A tabletop fruit press needs a beam under its base sheet, to carry the pressing force to two M8 tie rods that stand 250 mm apart and pull the beam's ends upward. The flat underside of the sheet lies on the beam 29.5 mm above the table; below the beam each rod takes a 16 mm washer and a 9.2 mm high nut for a 13 mm spanner, nothing may touch the table, and the frame may be 300 mm long. The mash pushes down over a 180 mm circle midway between the rods with 3 kN, and at worst with 4.5 kN, which must leave no set; juice may splash the beam, and 10,000 are needed a year.

The bending moment sets the section. Each half of the load acts 38 mm from the middle, so at 4.5 kN the moment is 2,250 N x (125 - 38) mm = 196 Nm.

I fold a channel from 3 mm S355 strip, 38 mm wide and 25 mm high. Its section modulus is about 870 mm³, which gives 225 MPa against a yield of 355.

The legs point down. The flat web then lies against the sheet, and the nuts sit between the legs, where 32 mm leaves room for a socket spanner. The legs end 4.5 mm above the table.

The strip is pierced, cropped and folded to an inside radius of one thickness, then powder coated against juice. The 9 mm holes give the rods 0.5 mm a side and lie in the flat of the web, clear of the bends. The beam is 290 mm long, so 20 mm of web remains beyond each hole's centre.

The part in OpenSCAD (millimetres):

```openscad
// Lower beam, legs down; z = 0 is the top of the web, 29.5 mm above the table.

$fn = 96;

FRAME_L = 290;
BEAM_W = 38;
BEAM_H = 25;
BEAM_T = 3;
BEAM_BEND = 3;
POST_X = 125;
ROD_HOLE = 9;

eps = 0.01;

// Rectangle from bottom to top, with its two upper corners rounded
module round_top(w, bottom, top, r) {
    hull() {
        translate([-w / 2, bottom])
            square([w, top - r - bottom]);
        for (side = [-1, 1])
            translate([side * (w / 2 - r), top - r])
                circle(r = r);
    }
}

module inside() {
    round_top(BEAM_W - 2 * BEAM_T, -BEAM_H - eps, -BEAM_T, BEAM_BEND);
}

module channel() {
    rotate([90, 0, 90])
        linear_extrude(height = FRAME_L, center = true)
            difference() {
                round_top(BEAM_W, -BEAM_H, 0, BEAM_BEND + BEAM_T);
                inside();
            }
}

difference() {
    channel();
    for (x = [-POST_X, POST_X])
        translate([x, 0, -BEAM_T - eps])
            cylinder(d = ROD_HOLE, h = BEAM_T + 2 * eps);
}
```
